This is the button a customer presses to switch a small toy drone on and off. It works a tactile switch on the board below through the hull's top skin.

Take the tip of the switch's plunger as zero, up positive, all on one vertical axis. The plunger is 3.4 mm in diameter and stands free for 13.5 mm below zero. It moves 0.25 mm at 1.6 N and springs back. The hull has a round hole of 7.3 mm; the inner end of its boss is at -2.3 mm and the outer skin at about +1.4 mm.

The button must not fall out when the drone is turned over, and it must stay upright on the plunger while the hull is lowered over it. It should be recognisable as the power control without a printed label. We need 200,000 a year, for dry use.

The plunger is the only thing holding the button during assembly, so the button is a deep cap. A 3.5 mm socket takes in 3.6 mm of the plunger with 0.1 mm of play, which keeps it from toppling as the hull comes down.

The visible part is 7 mm across in the 7.3 mm hole, so it slides without scraping. It ends at +1.5 mm, almost flush with the skin, where it is hard to press by accident. Below the hole an 8.8 mm flange, 1 mm thick, keeps it captive. The flange rests 0.3 mm under the boss, so the hull never preloads the switch.

A power symbol is sunk 0.2 mm into the 1.5 mm top and needs no printing. The piece is moulded in ABS. The socket's mouth is flared so that it finds the plunger.

CAD program (FreeCAD, mm):

```python
"""Power button. The tip of the switch's plunger, the brief's zero, is at z = 43.3 here; up is +z."""

import FreeCAD as App
import Part
from FreeCAD import Vector

PLAY = 0.2  # running clearance of moulded pieces
BUTTON_D = 7
BUTTON_TOP = 44.8
BUTTON_STOP = 41
BUTTON_FREE = 0.3
PACK_Z = (15, 25.3)
BOARD_Z = PACK_Z[1] + PLAY
BOARD_T = 0.8
BOARD_TOP = BOARD_Z + BOARD_T
SWITCH_H = 3.5
PLUNGER_H = 13.5
PLUNGER_D = 3.4


def block(x0, x1, y0, y1, z0, z1):
    return Part.makeBox(x1 - x0, y1 - y0, z1 - z0, Vector(x0, y0, z0))


def turned(profile):
    """A profile of (radius, height) revolved about the z axis."""
    points = [Vector(x, 0, z) for x, z in profile]
    face = Part.Face(Part.makePolygon(points + points[:1]))
    return face.revolve(Vector(0, 0, 0), Vector(0, 0, 1), 360)


seat, flange, r, bore = BOARD_TOP + SWITCH_H + PLUNGER_H, BUTTON_STOP - BUTTON_FREE, BUTTON_D / 2, (PLUNGER_D + PLAY / 2) / 2

# it sits over the switch's tall plunger, which keeps it upright while the hull is closed
button = turned([(0, seat), (bore, seat), (bore + 0.04, flange - 0.6), (bore + 0.4, flange - 1), (r + 0.9, flange - 1), (r + 0.9, flange), (r, flange), (r - 0.06, BUTTON_TOP), (0, BUTTON_TOP)])
rim = [e for e in button.Edges if isinstance(e.Curve, Part.Circle) and e.BoundBox.ZMin > BUTTON_TOP - 0.01]
button = button.makeFillet(0.5, rim)

# power symbol: an open ring and a bar
floor = Vector(0, 0, BUTTON_TOP - 0.2)
ring = Part.makeCylinder(2.1, 1.2, floor).cut(Part.makeCylinder(1.5, 1.2, floor))
ring.rotate(Vector(0, 0, 0), Vector(0, 0, 1), -90)  # the seam falls in the opening
ring = ring.cut(block(-0.9, 0.9, -3, 0, BUTTON_TOP - 1, BUTTON_TOP + 2))
button = button.cut(ring)
button = button.cut(block(-0.3, 0.3, -2.4, 0, BUTTON_TOP - 0.2, BUTTON_TOP + 1))

result = button
Part.show(result)
```
